A mobile robot's battery must stay put when the robot brakes or is tipped for transport. This part sits under it.
- Battery: 181 long (x), 77 wide (y), 167 high, 2.9 kg. Origin at the middle of its base.
- A strap over the battery holds it down and stops it along x. Its feet are 40 wide and reach x ±115.
- M5 screws at x ±106, y 0 pass through the strap's feet into a flat steel floor.
- This part must stop the battery along y, at up to 2 m/s² and when tipped.
- Neighbours leave x ±124 and y ±44.
- Indoors, dry. 100 a year.

Only movement along y is left to stop, so a shallow channel is enough. It is cut from 1.5 mm S235 sheet, bent twice and powder coated.

The lips stand 20 mm high with their inner faces 81 mm apart. That leaves 2 mm on each side of the battery, so it drops in without force. Braking asks only 2.9 kg × 2 m/s² = 6 N of a lip, and its own weight, 28 N, is the most when tipped on its side.

The channel is 232 mm long, so its floor reaches under both feet of the strap and the same two M5 screws hold strap and tray. Their holes are 6 mm, which takes up the bending tolerance of the strap. Over the lips the tray is 84 mm wide, 2 mm inside the room on each side. The lips' upper corners are rounded to 5 mm for the hands that lift the battery.

The model, in CadQuery:

```python
"""Battery tray. z = 0 is its underside, so the battery's base lies at z = 1.5."""

import cadquery as cq

BOTH = (1, -1)
CLEAR = {2: 2.4, 2.5: 2.9, 3: 3.4, 4: 4.5, 5: 5.5, 6: 6.6}
BATTERY = (181, 77, 167)
STRAP_T = 1.5
STRAP_X = 106

length = 2 * (STRAP_X + 10)
inside = BATTERY[1] + 2 * 2


def trough(width, radius):
    """A block as long as the tray, its long bottom edges rounded."""
    block = cq.Workplane("XY").box(length, width, 20, centered=(True, True, False))
    return block.edges("|X and <Z").fillet(radius)


result = (
    trough(inside + 2 * STRAP_T, 2 * STRAP_T)
    .cut(trough(inside, STRAP_T).translate((0, 0, STRAP_T)))
    .edges("|Y and >Z")
    .fillet(5)
    .faces("<Z")
    .workplane(origin=(0, 0, 0))
    .pushPoints([(i * STRAP_X, 0) for i in BOTH])
    .hole(CLEAR[5] + 0.5)
)
```
